This is the fixed outer section of a camera rig's lift column. Heights are from its foot.

- A section 88 square slides inside on guides that stand 1.96 off each face. Raised fully, its guides are centred at 528.5 and 717.5, are 24 long, and press with 1,750 N each.
- Its adjusters, on the back and left, 14.5 either side of centre, need a 5 mm hex key from outside. Both rows pass every height from 228 to 528.
- Foot plate and mouth rim: four M4 each, on an 89 mm square.
- A collar at 571 to 621 grips the corners of a 100 mm square.
- Front, M4, 28 either side of centre: supply at 99 and 199, controller at 261 and 361.
- Back, on centre, M3: stop button at 422 and 506.
- Left, 28 behind centre, M3: switch at 693 and 700.
- Ten a year.

The collar wants 100 outside and the guides want 92 inside, which is a 4 mm wall. A column maker's stock telescope profile in 6063 has that section, so nothing needs machining along its length.

The length follows from the raised position: the upper guides end at 717.5 + 12 = 729.5, and the tube is sawn at 732 so that they stay fully covered.

Open screw ports in the corners are tapped M4, 14 deep, at both ends. They hold the foot plate and the rim without flanges or welding.

Four 8 mm holes at 330, two each in the back and left walls, let the key reach both rows of adjusters as they pass. That height is also clear of the stop button.

The electrics' threads go straight through the wall: 4 mm is nearly six turns of M4. Their screws must be short, since only 2 mm separates this wall from the moving section.

The model, in FreeCAD:

```python
"""Lift tube."""

import math
import FreeCAD as App
import Part
from FreeCAD import Vector

UP, DOWN, LEFT, RIGHT, FRONT, BACK = Vector(0, 0, 1), Vector(0, 0, -1), Vector(-1, 0, 0), Vector(1, 0, 0), Vector(0, -1, 0), Vector(0, 1, 0)
TAP_DRILL = {2.5: 2.05, 3: 2.5, 4: 3.3, 5: 4.2, 6: 5, 8: 6.8}
T3_16 = 4.76
RAIL_Z = 50
OUTER = 100
WALL = 4
OUTER_R = 8
MIDDLE_R = 12
OUTER_L = 732
OUTER_PORT = 44.5
PORT_BOSS = 5.4
PORT_SLIT = 1.6
GUIDE_AT = 14.5
GIB_FACES = (90, 180)
ACCESS_D = 8
OUTER_ACCESS_Z = 330
END_T = 11.5
LIFT_Z = RAIL_Z + T3_16 + END_T
SWITCH_BOLTS = (-7, 0)
CASE_Z = 377
CASE_BOLTS = [(x, z) for x in (-28, 28) for z in (-50, 50)]
SUPPLY_Z = 215
SUPPLY_TABS = [(x, z) for x in (-28, 28) for z in (-50, 50)]
STOP_Z, STOP_BOLT = 530, 42  # stop button behind the column
MOUTH_SWITCH_Y, MOUTH_SWITCH_Z = 28, 700


def corners(x, z):
    return [Vector(i * x, j * x, z) for i, j in ((1, 1), (-1, 1), (-1, -1), (1, -1))]


def drill(body, points, out, d, depth):
    """Holes in the body, from a face that looks along out. Threads are plain, at their major diameter."""
    return body.cut([Part.makeCylinder(d / 2, depth, p, out * -1) for p in points])


def rounded_bar(width, radius, length):
    bar = Part.makeBox(width, width, length, Vector(-width / 2, -width / 2, 0))
    upright = [e for e in bar.Edges if e.BoundBox.ZLength > length / 2]
    return bar.makeFillet(radius, upright)


def screw_ports(port, size, length):
    """One in each corner, slit toward the bore."""
    holes = [Part.makeCylinder(TAP_DRILL[size] / 2, length, p) for p in corners(port, 0)]
    slit = Part.makeBox(2 * PORT_BOSS, PORT_SLIT, length, Vector(port * math.sqrt(2) - 2 * PORT_BOSS, -PORT_SLIT / 2, 0))
    slits = [slit.rotated(Vector(0, 0, 0), UP, angle) for angle in (45, 135, 225, 315)]
    return holes + slits


def tube(width, radius, bore_radius, port, length):
    body = rounded_bar(width, radius, length).cut(rounded_bar(width - 2 * WALL, bore_radius, length))
    for cutter in screw_ports(port, 4, length):
        body = body.cut(cutter)
    body = body.removeSplitter()
    body = drill(body, corners(port, length), UP, 4, 14)
    return drill(body, corners(port, 0), DOWN, 4, 14)


def access_holes(body, width, z):
    for face in GIB_FACES:
        turn = App.Rotation(UP, face)
        points = [turn.multVec(Vector(width / 2, y, z)) for y in (-GUIDE_AT, GUIDE_AT)]
        body = drill(body, points, turn.multVec(RIGHT), ACCESS_D, WALL)
    return body


def outer_tube():
    body = tube(OUTER, OUTER_R, MIDDLE_R + WALL, OUTER_PORT, OUTER_L)
    body = access_holes(body, OUTER, OUTER_ACCESS_Z)
    return drill(body, [Vector(-OUTER / 2, MOUTH_SWITCH_Y, MOUTH_SWITCH_Z + z) for z in SWITCH_BOLTS], LEFT, 3, WALL)


front = [Vector(x, -OUTER / 2, CASE_Z + z - LIFT_Z) for x, z in CASE_BOLTS] + [Vector(x, -OUTER / 2, SUPPLY_Z + z - LIFT_Z) for x, z in SUPPLY_TABS]
p = outer_tube()
p = drill(p, front, FRONT, 4, WALL)
p = drill(p, [Vector(0, OUTER / 2, STOP_Z - LIFT_Z + z) for z in (-STOP_BOLT, STOP_BOLT)], BACK, 3, WALL)

result = p
Part.show(result)
```
